Round the 380 mm disc of a bench sander stands a fixed cover, and this part is its outer wall and carries the tilting table. From the disc's centre and the paper's face (x forward, z up), it fits round a 3 mm back plate at x -35 to -32, of 196.8 mm radius above and ±196.8 mm wide down to z -187.5, where the plate widens to ±202 mm. On outside faces 202 mm from the centre it takes M5 guard screws at x -13, at 10, 45 and 80 degrees up from the right; M5 table pivots on both sides at x -7, z -9; M8 locking studs at x -22.5, z -135; and an M5 pointer screw on the left at x -14, z -170. The table brings 150 N at x 250, a 4 mm key must pass on the right at x -24, z -5, an apron stands at x 2.5, a 112 mm hose cuff is centred on the right at x 44, z -208, and 1,500 are needed yearly.

The wall must take threads and the table's moment, so it is 5 mm S235 rather than thin sheet: an M5 screw gets five millimetres of thread. The blank is laser cut, rolled to an arch and left straight in the legs. The M5 holes are tapped after rolling, and the rim is welded to the back plate and powder coated.

The arch ends 2 mm behind the paper's face, so the paper stands proud. Below the table the legs come forward to x 1, which leaves 1.5 mm to the apron. Lower down they taper back from the hose cuff and stand on the widened back plate to z -240.

If one leg took all the load, 150 N × 0.275 m = 41 N m would give 112 MPa at the narrow section just above the step, 21 x 5 mm: about half of yield. Pilot holes of 10.5 mm take M8 weld nuts for the studs, and an 8 mm hole lets the key through.

The model, in CadQuery:

```python
"""Cover rim."""

from math import cos, radians, sin
import cadquery as cq

WELD_NUT = {6: (11, 5, 8), 8: (14, 6.5, 10.5)}  # DIN 929: across flats, height, pilot hole
DECK = 35
MOTOR_X = -35
MOTOR_H = 112
PEDESTAL_H = 158
AXIS = DECK + PEDESTAL_H + MOTOR_H
PAPER_T = 1
SET_SCREW_Z = 23
RIM_R, RIM_T, RIM_FRONT = 202, 5, -2  # the abrasive stands proud of the rim
RIM_MID = RIM_R - RIM_T / 2
LEG_STEP, LEG_END = -187, -240  # between these the leg stands on the cover's back and braces it down to the foot
LEG_EDGE = [(RIM_FRONT, -22), (1, -25), (1, -146), (-14, LEG_STEP), (-28, LEG_END)]  # forward to the apron, then back from the hose
KEY_HOLE, KEY_HOLE_Z = 8, -5  # in the right leg, for the set screws' key
BACK_T = 3
LEG_OUTLINE = [*LEG_EDGE, (MOTOR_X + BACK_T, LEG_END), (MOTOR_X + BACK_T, LEG_STEP), (MOTOR_X, LEG_STEP)]
GUARD_SCREW_X, GUARD_SCREW_ANGLES = -13, (10, 45, 80)
PIVOT_X = -7
PIVOT_Z = 296
LOCK_R = 127
LOCK_ANGLE = -7
POINTER_R = 161
POINTER_ANGLE = -2.5


def polar(r, angle):
    return r * cos(radians(angle)), r * sin(radians(angle))


def swung(r, angle):
    """A point on a trunnion: r from the pivot, angle forward of straight down."""
    return polar(r, angle - 90)


def on_leg(r, angle):
    """x and z on a leg of the cover, for a point given from the table's pivot."""
    x, z = swung(r, angle)
    return PIVOT_X + x, PIVOT_Z - AXIS + z


def rim_taps():
    """The M5 holes of the rim, for guard, pointer and pivots: place on its outer face, outward direction."""
    taps = [((GUARD_SCREW_X, *polar(RIM_R, a)), (0, *polar(1, a))) for a in GUARD_SCREW_ANGLES]
    for (x, z), side in ((on_leg(POINTER_R, POINTER_ANGLE), -1), (on_leg(0, 0), -1), (on_leg(0, 0), 1)):
        taps.append(((x, side * RIM_R, z), (0, side, 0)))
    return taps


rim = (
    cq.Workplane("YZ", origin=(MOTOR_X, 0, 0))
    .moveTo(RIM_R, 0)
    .threePointArc((0, RIM_R), (-RIM_R, 0))
    .lineTo(RIM_T - RIM_R, 0)
    .threePointArc((0, RIM_R - RIM_T), (RIM_R - RIM_T, 0))
    .close()
    .extrude(RIM_FRONT - MOTOR_X)
)
for s in (-1, 1):
    leg = (
        cq.Workplane("XZ", origin=(0, s * RIM_MID, 0))
        .polyline([*LEG_OUTLINE[::-1], (RIM_FRONT, 0), (MOTOR_X, 0)])
        .close()
        .moveTo(*on_leg(LOCK_R, LOCK_ANGLE))
        .circle(WELD_NUT[8][2] / 2)
        .extrude(RIM_T / 2, both=True)
    )
    rim = rim.union(leg)

key_hole = (
    cq.Workplane("XZ", origin=(-PAPER_T - SET_SCREW_Z, RIM_R, KEY_HOLE_Z))
    .circle(KEY_HOLE / 2)
    .extrude(RIM_T)
)
rim = rim.cut(key_hole)
for at, way in rim_taps():
    tap = cq.Workplane(cq.Plane(origin=at, xDir=(1, 0, 0), normal=way)).circle(2.5).extrude(-(RIM_T + 1))
    rim = rim.cut(tap)

result = rim
```
